A 4-tonne survey vehicle is lifted by its umbilical. This part is the head of the lifting arm: it holds the umbilical's end fitting and passes the load to two side plates. Heights count up from its underside.

- Umbilical: 25 mm, leaving at the top, straight or up to 15° to either side.
- End fitting: a loose cylinder 77.8 mm across, put in from below. Its top, a flat ring from 40 to 74.8 across, stops at 190 and a radial M10 screw at 120 keeps it in.
- Side plates: 105 wide, 20 thick, 80 apart, welded through to the underside. They are free to bend for 145 mm below it.
- The umbilical's cores leave between the plates.
- Load: 150 kN along the umbilical, acting at 150.
- The arm lies down in a slot 230 wide.
- Sea water; one a year.

The load enters as compression: the fitting bears up against a shoulder at 190, on about 3,100 mm², at 48 MPa. A body of revolution suits this, so I turn it from 316 bar, 170 across and 300 long, leaving 30 mm a side in the slot.

Above the shoulder the bore is 30, then opens in a bell of 400 radius through exactly 15°, so the umbilical bends on a curve and not on an edge. Below, a 78 bore takes the fitting. A milled arch, 80 wide with its crown at 75, lets the cores out and leaves two feet over the side plates. The M10 screw's head sits in an 18 mm counterbore.

Pulled straight, the feet see 31 MPa. At 15° they bend with the plates: 19.4 kN × 72.5 mm on a section of 105 × 20 gives 201 MPa. The side pull of 38.8 kN also acts 222.5 mm above the middle of the plates' free length; with their centres 100 apart, that puts 86 kN more on one of them, 159 kN in all, or 76 MPa. Together this is about 277 MPa, over the 205 MPa of annealed 316. As drawn, the part misses that case by 72 MPa: before it is made, it and the side plates must change to duplex 2205, which yields at 450 MPa and can be welded.

CAD program (CadQuery, mm):

```python
"""Bullet."""

import math
import cadquery as cq


def sin(angle):
    return math.sin(math.radians(angle))


def cos(angle):
    return math.cos(math.radians(angle))


TOW_GAP = 80
BULLET_D, BULLET_LENGTH, BULLET_ARCH, UMBILICAL = 170, 300, 35, 25
BELL_R, SIDE_LEAD = 400, 15  # the bullet's bore opens in a bell, on which the umbilical bends as far as the ship rolls at recovery
SOCKET_D, SOCKET_SPAN, SOCKET_SCREW_Z = 78, (78, 190), 120  # the socket lies loose in the bullet, so that it is poured mouth up on deck
EDGE = 0.5

BULLET_R = BULLET_D / 2
BULLET_BORE = UMBILICAL + 5
BELL_LIP = 2  # the chamfer at the bell's mouth
BELL_THROAT = (BULLET_BORE / 2, BULLET_LENGTH - BELL_LIP - BELL_R * sin(SIDE_LEAD))
BELL_MIDDLE = (BULLET_BORE / 2 + BELL_R * (1 - cos(SIDE_LEAD / 2)), BELL_THROAT[1] + BELL_R * sin(SIDE_LEAD / 2))
BELL_MOUTH = (BULLET_BORE / 2 + BELL_R * (1 - cos(SIDE_LEAD)), BULLET_LENGTH - BELL_LIP)
SOCKET_SCREW = (-BULLET_R, 0, SOCKET_SCREW_Z)
SOCKET_SCREW_SEAT = 8

bullet = (
    cq.Workplane("XZ")
    .moveTo(SOCKET_D / 2 + EDGE, 0)
    .lineTo(70, 0)
    .lineTo(BULLET_R, 45)
    .lineTo(BULLET_R, 175)
    .lineTo(68, 200)
    .lineTo(68, 235)
    .lineTo(BULLET_R, 235)
    .lineTo(BULLET_R, 245)
    .lineTo(58, BULLET_LENGTH)
    .lineTo(BELL_MOUTH[0] + BELL_LIP, BULLET_LENGTH)
    .lineTo(*BELL_MOUTH)
    .threePointArc(BELL_MIDDLE, BELL_THROAT)
    .lineTo(BULLET_BORE / 2, SOCKET_SPAN[1])
    .lineTo(SOCKET_D / 2, SOCKET_SPAN[1])
    .lineTo(SOCKET_D / 2, EDGE)
    .close()
    .revolve(360, (0, 0, 0), (0, 1, 0))
)

arch = (
    cq.Workplane("XZ")
    .center(0, BULLET_ARCH - TOW_GAP / 2)
    .slot2D(2 * TOW_GAP, TOW_GAP, 90)
    .extrude(BULLET_D, both=True)
)
screw_hole = cq.Workplane("YZ", origin=SOCKET_SCREW).circle(10 / 2).extrude(BULLET_R)
screw_seat = cq.Workplane("YZ", origin=SOCKET_SCREW).circle(18 / 2).extrude(SOCKET_SCREW_SEAT + 2)

result = bullet.cut(arch).cut(screw_hole).cut(screw_seat)
```
